A vacuum gauge has to be connected to the side of a pump body, close under its inlet. The joint is KF25: 40 mm flange with a 15 degree back, and a centring ring that sits in a 26.2 mm recess. The clamp is 16 mm wide and 55 mm across, closed by a wing nut, so leave fingers at least 30 mm between clamp and body.

The body is a mild steel cylinder with an inner radius of 442 mm and an outer radius of 450 mm. The port's axis is horizontal and radial, 52 mm below the underside of the inlet flange. Nothing may project into the bore, where jet parts are lifted past.

It holds high vacuum against 1 bar and sees traces of silicone oil vapour. The seal face cannot be painted. One per pump, 100 a year.

An unpainted seal face in a factory would rust in mild steel, so I turn the port from 304 bar and weld it into the body.

The stub is 28 mm outside with a 24 mm bore. It is 50 mm long and starts level with the inner wall, so nothing catches the jet parts. The seal face then stands 42 mm outside the body, and the clamp begins 36 mm from the wall, which leaves room for fingers.

The flange is 40 mm across with a 3 mm rim and the 15 degree back that the clamp wedges against. The recess is 26.2 mm across and 2.5 mm deep for the centring ring. The seal face is cut last, so that no earlier step can scratch it.

CAD program (OpenSCAD, mm):

```openscad
// Gauge port. z = 0 is level with the body's inner wall; z points outward, to the seal face.

$fn = 96;

GAUGE_L = 50;
KF_D = 40;
KF_RIM = 3;
KF_TUBE = 28;
KF_BORE = 24;
KF_RECESS = [26.2, 2.5];  // diameter, depth
KF_SLOPE = tan(15);
KF_BACK = KF_RIM + KF_SLOPE * (KF_D - KF_TUBE) / 2;

eps = 0.01;

module port() {
    difference() {
        rotate_extrude()
            polygon([
                [0, 0],
                [KF_TUBE / 2, 0],
                [KF_TUBE / 2, GAUGE_L - KF_BACK],
                [KF_D / 2, GAUGE_L - KF_RIM],
                [KF_D / 2, GAUGE_L],
                [0, GAUGE_L]
            ]);

        // bore
        translate([0, 0, -eps])
            cylinder(d = KF_BORE, h = GAUGE_L + 2 * eps);

        // recess
        translate([0, 0, GAUGE_L - KF_RECESS[1]])
            cylinder(d = KF_RECESS[0], h = KF_RECESS[1] + eps);
    }
}

port();
```
